Each hatch cover of a 600 m submersible is a shallow steel dome whose edge needs a rim. The rim bears on the hatch seat and stops the dome from spreading. Four are wanted a year, all alike.

Measured from the seat's face and the hatch axis:
- the dome's edge is 471.8 across outside and lies 20.6 to 32 above the face; its mean radius is 526, and it meets the rim at 26 degrees to the face;
- three seats have a bore of 470 and a seal groove 9.53 wide on a 526 circle; the fourth has 508 and 534;
- on two of the hatches a hinge spring 120.5 across lies on an axis 345 from the middle and 10 up;
- two hinge arms are welded on top.

Sea pressure is 6.03 MPa, proof 8.4. The rim must seal after welding.

Under pressure the dome pushes its rim outward with about 1.43 kN per mm. A ring of 472 × 560 × 37.7 has a section of 44 × 37.7 = 1659 mm², so its hoop stress is at most 1430 × 233 / 1659 = 201 MPa, and 280 at proof. S355 yields at 345. The height also takes in the whole edge of the dome, which ends at 32.

The outside is set by the hinge spring, which comes to 345 - 60 = 285 from the middle; a rim radius of 280 passes it. On the widest seat the ring still laps 26 all round. Less the groove, that land bears 51 MPa.

The ring is plasma cut from plate and has no steps. Its seal face is ground after the dome and arms are welded on, since welding pulls it out of flat.

The part in build123d (millimetres):

```python
"""Cover ring."""

from build123d import *

COVER_D = 560
COVER_BORE = 472
COVER_RING_T = 37.7


def outline(*points, plane=Plane.XZ):
    with BuildSketch(plane) as sketch:
        Polygon(*points, align=None)
    return sketch.sketch


def ring_section(bore, diameter, low, high, edge=0):
    inner, outer = bore / 2, diameter / 2
    if not edge:
        return outline((inner, low), (outer, low), (outer, high), (inner, high))
    return outline((inner, low), (outer - edge, low), (outer, low + edge), (outer, high - edge), (outer - edge, high), (inner, high))


bore = COVER_BORE
diameter = COVER_D
length = COVER_RING_T
edge = 0

with BuildPart() as part:
    revolve(ring_section(bore, diameter, 0, length, edge), Axis.Z)

result = part.part
```
